Design the output gear with its shaft for a servo of 0.71 N m stall torque. z 0 is the underside of the lower bearing; mm.

- Lower bearing: outside Ø10, z 0–2.5, turning with the gear. Upper: bore Ø6, z 6.65–9.15.
- Horn: 25-tooth spline Ø5.9, z 10.2–14.2, M3 screw; 71 N sideways at the tip.
- Driver, 11.0 away: 13 teeth, module 0.4, 20°, shift +0.3, z 0–4.2. Ratio 42 : 13; the gear's share of backlash is 0.03 before coating. Above it, from z 4.2, a wheel of Ø13.7.
- Stop pin Ø1.5 h6 × 6, radius 6.4, top z 6, 111 N.
- Sensor clip 4.66×4.26, R0.83 at its back, pressed in from below, z 2.7–6.3.

Room: Ø17.8 around the axis. It is greased, reverses constantly and must be light. 20,000 a year.

Wheel, shaft and spline are one piece of 7075-T6, so no joint has to carry 0.71 N m. The teeth take 710 / 8.4 = 85 N, about 186 MPa over a width of 3.8 mm. They are hard-anodised; spline and seats are masked. The tip circle is 17.36 mm.

The lower bearing is pressed into the wheel's underside, which saves height. The hub is Ø7.4 mm, 0.44 mm clear of the wheel beside it.

The clip's socket is 4.6 × 4.2 mm and 3.6 mm deep, broached from a Ø4.3 pilot. The pilot runs on to the M3 thread as room for chips and leaves a 0.85 mm wall inside the upper bearing. There 71 N × 6.3 mm bends it at about 29 MPa.

Under the spline a Ø5.3 groove lets the broach run out. The stop pin's hole has only about 0.65 mm of metal on either side, so its fit is a light press, 0.015 mm.

The part in FreeCAD (millimetres):

```python
"""Output gear."""

import math
import FreeCAD as App
import Part
from FreeCAD import Vector

lead_in = 0.3
mesh_4 = (0.4, 13, 42, 0.3, 0.05)  # gear 3 to the output
pressure_angle, pinion_thinning = 20, 0.02  # the pinion's share of the backlash
bush_h = 1.3
deck_bush_z = 22.0
thrust = 0.1  # a pinion stands proud of its wheel and takes the end load
gear_gap = 0.5
wheel_1_t = 0.8
wheel_2_t = 1.1
output_t = 3.8
gear_1_z = deck_bush_z + bush_h
wheel_2_z = gear_1_z + thrust + wheel_1_t + gear_gap
output_z = wheel_2_z + wheel_2_t + gear_gap
spline_z, spline_d, spline_teeth, spline_l = 40.5, 5.9, 25, 4.0  # standard 25T servo spline
spline_root_d, spline_land, spline_chamfer = 5.4, 0.1, 0.2  # straight-flanked V serrations
relief_d, relief_w = 5.3, 0.6  # the broach runs out in a groove under the teeth
horn_thread_d = 3.0
horn_core_d = 2.5
horn_sink_d = 3.7
horn_thread_l = 6.0
hub_d = 7.4
bearing_bore, bearing_d, bearing_w = 6, 10, 2.5  # two MR106
upper_bearing_z = 32.95
ring_t = 0.5
ring_relief = 0.2
stop_radius = 6.4
stop_pin_d = 1.5
stop_grip = 0.015  # a light press (H6 on h6), as the pin stands close to the teeth and to the bearing's seat
bearing_grip = 0.012
socket_l, socket_w, socket_r, socket_depth = 4.6, 4.2, 0.8, 3.6
socket_pilot_d, socket_pilot_depth = 4.3, 5.5  # a little over the flats; it runs on to the horn's thread as room for the broach's chips
output_h = spline_z - output_z
socket_z = bearing_w + ring_relief


def polar(radius, angle):
    return Vector(radius * math.cos(angle), radius * math.sin(angle), 0)


def wheel_of(mesh):
    return mesh[0], mesh[2], -mesh[3], round(mesh[4] - pinion_thinning, 3)


def tip_d(gear):
    module, teeth, shift, _ = gear
    return module * (teeth + 2 + 2 * shift)


def toothed(gear):
    """The outline of an involute gear, with a gap on +X."""
    module, teeth, shift, thinning = gear
    alpha = math.radians(pressure_angle)
    base = module * teeth / 2 * math.cos(alpha)
    tip = tip_d(gear) / 2
    root = module * (teeth - 2.5 + 2 * shift) / 2
    foot = base if base > root + 0.02 else root
    pitch = 2 * math.pi / teeth

    def half(radius):
        roll = math.acos(min(base / radius, 1))
        thickness = math.pi / 2 + 2 * shift * math.tan(alpha) - thinning / module
        return thickness / teeth + math.tan(alpha) - alpha - math.tan(roll) + roll

    edges = []
    for k in range(teeth):
        middle = (k + 0.5) * pitch
        for side in (-1, 1):
            edges.append(Part.Arc(*(polar(r, middle + side * half(r)) for r in (foot, (foot + tip) / 2, tip))).toShape())
            if foot > root:
                edges.append(Part.LineSegment(*(polar(r, middle + side * half(foot)) for r in (root, foot))).toShape())
        edges.append(Part.Arc(*(polar(tip, middle + side * half(tip)) for side in (-1, 0, 1))).toShape())
        edges.append(Part.Arc(*(polar(root, a) for a in (middle + half(foot), middle + pitch / 2, middle + pitch - half(foot)))).toShape())
    return Part.Face(Part.Wire(Part.sortEdges(edges)[0]))


seat_z, spline_foot_z = upper_bearing_z - output_z, output_h - spline_l
shaft_outline = [(spline_d / 2 - spline_chamfer, output_h), (spline_d / 2, output_h - spline_chamfer), (spline_d / 2, spline_foot_z), (relief_d / 2, spline_foot_z),
                 (relief_d / 2, spline_foot_z - relief_w), (bearing_bore / 2 - spline_chamfer, spline_foot_z - relief_w), (bearing_bore / 2, spline_foot_z - relief_w - lead_in),
                 (bearing_bore / 2, seat_z), (bearing_bore / 2 + ring_t, seat_z), (hub_d / 2, seat_z - lead_in), (hub_d / 2, output_t)]


def spline_section():
    """The 25T serration, with a groove on +X."""
    pitch, corners = 2 * math.pi / spline_teeth, []
    for k in range(spline_teeth):
        for d, middle in ((spline_root_d, k * pitch), (spline_d, (k + 0.5) * pitch)):
            corners += [polar(d / 2, middle + side * spline_land / d) for side in (-1, 1)]
    return Part.Face(Part.makePolygon(corners + corners[:1]))


def make_output_gear():
    seat_r = (bearing_d - bearing_grip) / 2
    points = [Vector(x, 0, z) for x, z in [(0, output_t), *reversed(shaft_outline), (0, output_h)]]
    shaft = Part.Face(Part.makePolygon(points + points[:1])).revolve(Vector(0, 0, 0), Vector(0, 0, 1), 360)
    spline = spline_section().extrude(Vector(0, 0, spline_l)).translated(Vector(0, 0, spline_foot_z))
    shaft = shaft.cut(Part.makeCylinder(hub_d / 2, spline_l, Vector(0, 0, spline_foot_z)).cut(spline))
    gear = shaft.fuse(toothed(wheel_of(mesh_4)).extrude(Vector(0, 0, output_t))).removeSplitter()

    sink_depth = (horn_sink_d - horn_thread_d) / 2
    socket = Part.makeBox(socket_l, socket_w, socket_depth, Vector(-socket_l / 2, -socket_w / 2, socket_z))
    socket = socket.makeFillet(socket_r, [e for e in socket.Edges if e.BoundBox.ZLength > socket_depth / 2])
    for tool in (
        Part.makeCylinder(horn_thread_d / 2, horn_thread_l, Vector(0, 0, output_h - horn_thread_l)),
        Part.makeCone(horn_thread_d / 2, horn_sink_d / 2, sink_depth, Vector(0, 0, output_h - sink_depth)),
        Part.makeCylinder(horn_core_d / 2, output_h),
        # seat of the lower bearing, socket of the insert and hole of the stop pin
        Part.makeCylinder(seat_r, bearing_w),
        Part.makeCone(seat_r + lead_in / 2, seat_r, lead_in),
        Part.makeCylinder(bearing_d / 2 - ring_t, socket_z),
        Part.makeCylinder(socket_pilot_d / 2, socket_z + socket_pilot_depth),
        socket,
        Part.makeCylinder((stop_pin_d - stop_grip) / 2, output_t, Vector(stop_radius, 0, 0)),
    ):
        gear = gear.cut(tool)
    return gear.removeSplitter()


result = make_output_gear()
Part.show(result)
```
